A can-stacking robot also moves empty pallets. Four swinging hooks on its gripper reach under the pallet's ends; design the hook. Datum: its hinge axis, with distances down and inward.

- The gripper's flat face lies 118 mm below the axis, and its frame starts 50 mm inward.
- The pallet's deck lies against that face, with its end 100 mm inward of the axis. Deck and cross-boards are 44 mm thick. The hook should bear 50 mm inside the end.
- Below the gripper's face there are 170 mm free, also while the hook swings out by 70°.
- It is fixed for good on a steel hub 40 mm across, between bearing flanges 57 mm apart.
- Load: a quarter of a 25 kg pallet, down and, when the robot swings, as much sideways. If it jams, its drive puts 44 N m into it.

Make 3,200 a year.

The shape is flat and the loads are small, so it is one laser-cut piece of S235 plate, tumbled, welded to its hub and painted.

An eye, 66 across with a 40.4 mm hole, sits on the hub. From it a shank runs down outside the gripper's frame, 44 wide at the top and about 30 at the bottom. A foot 26 high then turns inward and rises to a tip 150 mm from the axis, which is 50 inside the pallet's end. The tip lies 72 below the gripper's face, 28 under the cross-boards, so it swings in without touching them.

A jammed hook bends the lower shank with 44 N m: 24 MPa over 30 x 12 mm. Sideways, 61 N acts about 160 mm below the eye, which bends the 42 x 12 mm there with 10 MPa. It also acts 150 mm inward, and so twists the shank with 9 N m: 5.5 MPa of shear, which makes 14 MPa in all (von Mises), far below the 235 at which the steel yields.

The heel swings on a 274 mm radius and so dips 156 below the face, inside the 170 allowed. All outer corners are rounded by 6 mm.

The model, in CadQuery:

```python
"""Pallet hook. Origin on the hinge axis, x outward, y up."""

import cadquery as cq

HOOK_THICK = 12
HOOK_DROP = 250
HOOK_REACH = 162  # to the nose; the top of the tip, 12 mm less, bears 50 mm inside the pallet's end
HUB = 40

outline = [
    (-22, 0), (-14, 55 - HOOK_DROP), (-42, 26 - HOOK_DROP), (56 - HOOK_REACH, 26 - HOOK_DROP), (12 - HOOK_REACH, 62 - HOOK_DROP),
    (-HOOK_REACH, 48 - HOOK_DROP), (50 - HOOK_REACH, -HOOK_DROP), (-28, -HOOK_DROP), (16, 42 - HOOK_DROP), (22, 0),
]

hook = (
    cq.Workplane("XY")
    .polyline(outline)
    .close()
    .extrude(HOOK_THICK)
    .edges("|Z")
    .fillet(6)
    .union(cq.Workplane("XY").circle(HUB / 2 + 13).extrude(HOOK_THICK))
    .cut(cq.Workplane("XY").circle(HUB / 2 + 0.2).extrude(HOOK_THICK))
)

result = hook
```
